This adapter joins a 3 kW servo motor to a robot's shoulder casting and closes the grease room of the reducer behind it.

Level 0 is the floor of the casting's round pocket, 234 mm across; the motor is on the plus side. The casting has a 120 mm bore below level 0, with an O-ring groove at its mouth, and four M8 holes on a 206 circle.

The motor's face must stand at +20, which its shaft length sets. It has a 114.3 mm pilot 3 mm high, a flange 176 mm square whose sides face the M8 holes, and four M12 screws on a 200 circle, midway between those holes. The screws enter 18 mm.

A 50 mm gear shaft turns through the centre at up to 2800 rpm. It needs a 50 x 68 x 8 shaft seal that can be fitted from the motor side.

The motor weighs 19 kg and peaks at 43 N·m. The piece stays in view. 300 a year.

The levels fix a 20 mm thick disc, and the concentric seats matter most: the spigot, seal seat and motor pilot must share one axis. That makes it a turned part. I use 6061-T6, which is light and easily strong enough for 43 N·m, and anodise it black with the seats masked.

The disc is 230 mm in diameter, 2 mm clear of the pocket all round. A spigot of 119.92 mm, 9 mm long, centres it in the casting and closes the O-ring's groove.

From the motor side come a 114.3 mm recess 4 mm deep for the pilot, then a 68 mm seat 9 mm deep for the seal. The hole narrows to 56 mm below, which gives the seal a shoulder and the shaft 3 mm of clearance. A sharp mouth can shave the seal's rim as it is pressed in, so the seat's mouth has a lead-in chamfer 1 mm long at 20 degrees to the axis. It opens the mouth to 68.7 mm and leaves the seal its full 8 mm of seat.

The M12 holes are tapped right through, so the screws have 18 mm of thread, one and a half diameters. The M8 heads sit outside the motor's flange, in counterbores 9 mm deep that keep them below the face.

CAD program (CadQuery, mm):

```python
"""J2 (shoulder) motor plate. The floor of the casting's pocket, level 0 in the brief, is at Z = -62 here; the motor is on the +Z side."""

import math
import cadquery as cq

LEAD = 0.8  # chamfer on the edges at the piece's two ends; the seal's seat has a lead-in of its own

J2_PLATE_FACE = -62
J2_MOTOR_FACE = -42
J2_MOTOR_TURN = -16
J2_PLATE_SEAT = 120

PLAY = 0.04  # taken off the spigots
SEAL_LEAD_IN = math.tan(math.radians(20))  # 1 long at 20 degrees to the axis, above the seal's 8 of seat

bottom = J2_PLATE_FACE - 9
spigot = J2_PLATE_SEAT / 2 - PLAY

# (radius, level): up the outside, then down the bore
profile = [
    (spigot - LEAD, bottom),
    (spigot, bottom + LEAD),
    (spigot, J2_PLATE_FACE),
    (230 / 2, J2_PLATE_FACE),
    (230 / 2, J2_MOTOR_FACE - LEAD),
    (230 / 2 - LEAD, J2_MOTOR_FACE),
    (114.3 / 2 + LEAD, J2_MOTOR_FACE),
    (114.3 / 2, J2_MOTOR_FACE - LEAD),
    (114.3 / 2, -46),
    (68 / 2 + SEAL_LEAD_IN, -46),
    (68 / 2, -47),
    (68 / 2, -55),
    (56 / 2, -55),
    (56 / 2, bottom + LEAD),
    (56 / 2 + LEAD, bottom),
]

piece = cq.Workplane("XZ").polyline(profile).close().revolve(360, (0, 0), (0, 1))

# M8 plate screws, their heads sunk to Z = -51, and tapped M12 holes for the motor
result = (
    piece.copyWorkplane(cq.Workplane("XY", origin=(0, 0, J2_MOTOR_FACE)))
    .polarArray(206 / 2, J2_MOTOR_TURN, 360, 4)
    .cboreHole(9, 14, J2_MOTOR_FACE + 51)
    .polarArray(200 / 2, J2_MOTOR_TURN + 45, 360, 4)
    .hole(12)
)
```
